I need the member that ties the two track beams of a small tracked carrier together. Three go in each machine, 900 a year, all alike. The beams' inner walls are flat, vertical, 4 mm steel and 492 mm apart. Measure from the middle of that gap.

The front one has the worst job. Two drive arms, each 100 mm wide and centred 158 mm either side of the middle, are welded under it. Each arm pushes it rearward with up to 2,700 N, turns it about the vertical with 416 N m and twists it about its own axis with 280 N m. The other two carry the battery rails on top, between 142 and 182 mm from the middle.

One of them also holds a power socket underneath, at the middle, by two M4 screws 20 mm apart fore and aft. It lives in mud and rain.

Twist and bending arrive together, so I want a closed section, and flat faces for the arms and rails to weld to. A 40 x 40 x 3 square tube in S235 does it. The turning moment is shared by the tube on both sides of the arm; even if one side took all 416 N m, that is about 87 MPa. The push acts 88 mm from the beam wall and bends the tube by at most 2,700 x 0.088 = 238 N m, another 50 MPa. The twist adds 280,000 / (2 x 37² x 3) = 34 MPa of shear. Together that is at most some 150 MPa against a yield of 235.

It is sawn square to 492 mm, so the ends butt on the beam walls with no coping. The only other work is two M4 holes in the bottom wall, 10 mm either side of the centreline; 3 mm of wall gives about four turns of thread. All three tubes get the holes: with both ends welded shut, they also let hot air out in the two that carry no socket.

CAD program (build123d, mm):

```python
"""Cross tube."""

from build123d import *

CUT = Mode.SUBTRACT
TRACK_Y = 312  # middle of each track
BEAM_W = 132
TUBE, TUBE_WALL, TUBE_R = 40, 3, 5  # cross tubes
TUBE_L = 2 * TRACK_Y - BEAM_W
TUBE_HOLES = ((-10, 0), (10, 0))  # M4 from below: they hold the supply socket on the middle tube, and vent the others


def rounds(d, start, end, axis="Z", at=((0, 0),), mode=Mode.ADD):
    """Cylinders along an axis; at gives the other two coordinates, in the order x, y, z."""
    middle, k = (start + end) / 2, "XYZ".index(axis)
    with Locations(*[(*p[:k], middle, *p[k:]) for p in at]):
        Cylinder(d / 2, abs(end - start), rotation=((0, 90, 0), (90, 0, 0), (0, 0, 0))[k], mode=mode)


def prism(sketch, start, end, axis="Z", mode=Mode.ADD):
    """Extrudes a sketch along an axis; the sketch has the other two coordinates, in the order x, y, z."""
    plane, way = {"X": (Plane.YZ, 1), "Y": (Plane.XZ, -1), "Z": (Plane.XY, 1)}[axis]
    extrude(plane.offset(way * start) * sketch, amount=end - start, dir=plane.z_dir * way, mode=mode)


def slab(length, width, corner, x=0, y=0):
    with BuildSketch() as sketch:
        with Locations((x, y)):
            RectangleRounded(length, width, corner)
    return sketch.sketch


def tube_section(width, height, wall, r):
    return slab(width, height, r) - slab(width - 2 * wall, height - 2 * wall, r - wall)


with BuildPart() as tube:
    prism(tube_section(TUBE, TUBE, TUBE_WALL, TUBE_R), -TUBE_L / 2, TUBE_L / 2, "Y")
    rounds(4, -TUBE / 2, 0, at=TUBE_HOLES, mode=CUT)  # M4

result = tube.part
```
